Design the ring that closes a crossed roller bearing at the front of a robot reducer and holds the output's seal. Measure forward from its joint with the ring behind.

- Rollers: 44 of 6 × 5.8 mm on an 85 mm circle, centred 2.5 mm forward, in a square track at 45°. This part is the front outer flank. The preload must be adjustable at assembly to a few thousandths of a millimetre.
- Ring behind: 96 mm spigot, 2.4 mm long, with a 1 mm O-ring.
- Turning flange: 83.4 mm diameter up to 7.5 mm, then 78 mm.
- Lip seal: 78 × 92 × 6 mm, pressed in from the front.
- M4 cap screws, heads 7 mm: sixteen on a 105 mm circle from 15°, four from -18.75°.
- The unit slides through a 115 mm bore, and the driven link starts at 16 mm.
- Axial load 8.2 kN. Make 800 a year.

This ring needs no threads, so it can be 100Cr6 hardened right through. It is turned from tube, drilled with twenty 4.3 mm holes, quenched to 60 HRC and ground.

Preload comes from the joint face. Grinding it brings the two race halves together until the track is 0.006 mm smaller than the rollers, and no shim is needed. The race is a 45° cone from 86.6 to 93.3 mm, ground with the 96 mm pilot bore behind it so that both halves are concentric. The pilot's mouth has a step for the O-ring.

The seal sits in a 92 mm bore 6 mm deep, inside a 96 mm collar with a 2 mm wall. The collar can't be much thicker: the screw heads start at 98 mm diameter and clear it by 1 mm. They bear on a 113 mm body 8.5 mm thick. The corners at the collar's root, the seal seat and the pilot's floor have a 0.5 mm radius, which matters in a part that is hard throughout.

All twenty screw holes are countersunk to 5 mm on the head side before quenching. The fillet under an M4 head is up to 4.7 mm across and would ride on the hard rim of a plain 4.3 mm hole; the screw's 0.3 mm of play in the hole brings that to 5 mm. The O-ring step's inside corner is only 1.05 mm from the holes, where a sharp corner could start a crack in quenching, so it has a 0.2 mm radius.

CAD program (build123d, mm):

```python
"""Front ring. z runs back from the collar's front face, so the joint with the ring behind is at z = 14.5.
Sizes that end in _AT are measured back from the driven link's face, 16 forward of that joint."""

import math
from build123d import *

EDGE, LEAD = 0.3, 0.5  # broken edge, lead-in chamfer
ROOT_R = 0.5  # inside corners of the hardened rings
FLOAT = 0.1  # from the rollers' middle forward to the pilot's floor, to keep it clear of the spigot
CLEARANCE = {4: 4.3, 5: 5.5, 6: 6.6}  # ISO 273
GLAND_WIDTH = 1.3
GLAND_DEPTH = 0.8
GLAND_R = 0.2  # inside corner of the O-ring's step
COLLAR_AT = 1.5
FRONT_RING_AT = 7.5
BEARING_RING_AT = 16
COLLAR_D = 96
BODY_D = 113
SPIGOT_D = 96  # centres this ring on the one behind
SCREW_CIRCLE, CASE_SCREW = 105, 4
SCREW_SINK_D = 5  # clears the fillet under the screw's head, up to 4.7 across, and the screw's play
LONG_SCREWS = 16
LONG_SCREW_ANGLE = 15
SHORT_SCREWS = 4
SHORT_SCREW_ANGLE = LONG_SCREW_ANGLE - 1.5 * 360 / LONG_SCREWS
OUTPUT_D = 78
OUTPUT_SEAL = (OUTPUT_D, 92, FRONT_RING_AT - COLLAR_AT)  # shaft, housing, width
RACE_AT, RACE_CIRCLE, RACE_GAP = 13.5, 85, 1.6
ROLLER_D = 6
RACE_PRELOAD = 0.006  # the front ring's joint face is ground until the track is this much under the rollers; checked by the turning torque
RACE_HALF = (ROLLER_D - RACE_PRELOAD) / math.sqrt(2)  # middle of the square track to a corner
RACE_FLANK = RACE_HALF - RACE_GAP / 2


def gland(d, z, way):
    """A pilot bore's mouth at z with the step for an O-ring; the bore runs the given way from it."""
    corners = [(d + 2 * GLAND_WIDTH, z), (d + 2 * GLAND_WIDTH, z + way * GLAND_DEPTH, -GLAND_R), (d, z + way * GLAND_DEPTH, EDGE)]
    return corners[::way]


def from_face(start, corners):
    """The corners with z counted from a piece's own front face."""
    return [(c[0], c[1] - start, *c[2:]) for c in corners]


FRONT_RING_OUTSIDE = from_face(COLLAR_AT, [(COLLAR_D, COLLAR_AT, EDGE), (COLLAR_D, FRONT_RING_AT, -ROOT_R), (BODY_D, FRONT_RING_AT, LEAD), (BODY_D, BEARING_RING_AT, EDGE)])
FRONT_RING_RACE = from_face(COLLAR_AT, [(RACE_CIRCLE + RACE_GAP, RACE_AT - RACE_FLANK), (RACE_CIRCLE + 2 * (RACE_HALF - FLOAT), RACE_AT - FLOAT)])
FRONT_RING_INSIDE = [
    *from_face(COLLAR_AT, [(OUTPUT_SEAL[1], COLLAR_AT, EDGE), (OUTPUT_SEAL[1], FRONT_RING_AT, -ROOT_R), (RACE_CIRCLE + RACE_GAP, FRONT_RING_AT)]),
    *FRONT_RING_RACE,
    *from_face(COLLAR_AT, [(SPIGOT_D, RACE_AT - FLOAT, -ROOT_R), *gland(SPIGOT_D, BEARING_RING_AT, -1)])]


def outline(outside, inside):
    """The closed half section between two walls, as (radius, z), with its chamfers."""
    corners = [*outside, *(c for c in reversed(inside) if c not in outside)]
    places, points = [Vector(c[0] / 2, c[1]) for c in corners], []
    for k, (corner, place) in enumerate(zip(corners, places)):
        size = corner[2] if len(corner) > 2 else 0
        neighbours = places[k - 1], places[(k + 1) % len(places)]
        points += [place + (n - place).normalized() * size for n in neighbours] if size > 0 else [place]
    return [(p.X, p.Y) for p in points]


def half_section(outside, inside=None):
    inside = inside or [(0, outside[0][1]), (0, outside[-1][1])]
    with BuildSketch(Plane.XZ) as sketch:
        with BuildLine():
            Polyline(*outline(outside, inside), close=True)
        make_face()
        for d, z, size in (c for c in (*outside, *inside) if len(c) > 2 and c[2] < 0):
            fillet(sketch.vertices().sort_by_distance((d / 2, z, 0))[0], -size)
    return sketch.sketch


def polar(circle, angles):
    return [(circle / 2 * math.cos(math.radians(a)), circle / 2 * math.sin(math.radians(a))) for a in angles]


def spaced(count, start=0):
    return [start + k * 360 / count for k in range(count)]


LONG_POINTS = polar(SCREW_CIRCLE, spaced(LONG_SCREWS, LONG_SCREW_ANGLE))
SHORT_POINTS = polar(SCREW_CIRCLE, spaced(SHORT_SCREWS, SHORT_SCREW_ANGLE))

with BuildPart() as ring:
    revolve(half_section(FRONT_RING_OUTSIDE, FRONT_RING_INSIDE), Axis.Z)
    with Locations(*[Location((x, y, FRONT_RING_AT - COLLAR_AT), (180, 0, 0)) for x, y in (*LONG_POINTS, *SHORT_POINTS)]):  # from the heads' side
        CounterSinkHole(CLEARANCE[CASE_SCREW] / 2, SCREW_SINK_D / 2, counter_sink_angle=90)

result = ring.part
```
